Currents down to 1e-13 A from two ion detectors must reach one feedthrough pin through a conductor that also carries the first detector, a small cup. Heights are from the flange floor: the 2 mm pin rises on the axis to 15.5 mm from a brazed cap that ends at 8.3 mm; the cup's ceramic guide rests on the conductor at 120 mm, held by a vented M1.6 screw from above; and at 44.5 mm the second detector's hexagon spacer, 4 mm across flats with a 4 mm long M2 stud, joins from the side. An earthed tube of 10.9 mm bore surrounds it all, with a 3 mm opening at 12.5 mm, a quarter turn from the spacer, for a tool. The place is in high vacuum and baked at 200 °C; build 300 a year.

One bar joins pin, cup and second detector, so both detectors share one input. It is 304L square stock, 6.35 mm, sawn to 111 mm, then drilled and tapped. The square gives the spacer a flat seat without milling. Its corners, 9.0 mm across, stay nearly 1 mm clear of the earthed tube.

- **Bottom:** a 2.1 mm socket, 7 mm deep, takes 6.5 mm of the pin. An M2 thread for a set screw lies 3.5 mm up, opposite the tube's 3 mm opening, so the joint can be tightened with the tube in place. The bar ends 0.7 mm above the brazed cap.
- **Side:** the M2 thread for the spacer, 35.5 mm up, goes right through, so no gas is trapped behind the stud.
- **Top:** an M1.6 thread, 4.5 mm deep, takes the cup's screw, which also carries the cup's current past the ceramic guide.

CAD program (build123d, mm):

```python
"""Signal stem. z = 0 is its lower end, 9 mm above the flange floor."""

from types import SimpleNamespace as Sizes
from build123d import *

M1_6 = Sizes(d=1.6, pitch=0.35, clear=1.8, loose=2, head=3, key=1.5)
M2 = Sizes(d=2, pitch=0.4, clear=2.4, head=3.8, key=1.5, flats=4)
FRONT = -90
EXIT_T = 6
EXIT_RECESS = 1
APERTURE_T = 1
POST_L = 137
COUPLING_Z = 9
COUPLING_BORE = 2.1
SET_SCREW_ZS = (3.5, 10.5)
SMALL_TAP = 4.5
BIAS_ANGLE = 180
CUP_L = 18
CUP_GAP = 1
STEM_W = 6.35
STEM_SOCKET = 7
GUIDE_T = 2
MULTIPLIER = Sizes(w=9, t=8, h=90, r=11.5, rise=1.5, funnel=5, mouth=5, terminal=16, stud=3.2, lug=4, screws=(6, 16), pad=(5.5, 0.8))
SHIELD_SEAT = EXIT_T - EXIT_RECESS - APERTURE_T
CUP_Z = POST_L + SHIELD_SEAT - CUP_GAP - CUP_L
STEM_L = CUP_Z - GUIDE_T - COUPLING_Z
MULTIPLIER_Z = POST_L + MULTIPLIER.rise - MULTIPLIER.h
COLLECTOR_Z = MULTIPLIER_Z - MULTIPLIER.lug
UP = (Align.CENTER, Align.CENTER, Align.MIN)
DOWN = (Align.CENTER, Align.CENTER, Align.MAX)


def upright(r, angle, z):
    """A place off the axis, with its x pointing outward."""
    return Rot(Z=angle) * Pos(r, 0, z)


def radial(r, angle, z):
    """A place off the axis, with its z pointing outward."""
    return upright(r, angle, z) * Rot(Y=90)


def holes(places, d, depth=None):
    """Holes in the piece being built, down the z of each place; through if no depth is given."""
    with Locations(*places):
        if depth:
            Cylinder(d / 2, depth, align=DOWN, mode=Mode.SUBTRACT)
        else:
            Hole(d / 2)


def core_depth(thread, depth):
    return depth + 2 * thread.pitch


def tapped(places, thread, depth):
    """Blind threads, with the core hole running on under them."""
    holes(places, thread.d, depth)
    holes(places, thread.d - thread.pitch, core_depth(thread, depth))


with BuildPart() as stem:
    Box(STEM_W, STEM_W, STEM_L, align=UP)
    holes([Rot(X=180)], COUPLING_BORE, STEM_SOCKET)
    holes([radial(STEM_W / 2, FRONT, SET_SCREW_ZS[0])], M2.d, STEM_W / 2)
    holes([radial(0, BIAS_ANGLE, COLLECTOR_Z - COUPLING_Z)], M2.d)
    tapped([(0, 0, STEM_L)], M1_6, SMALL_TAP)

result = stem.part
```
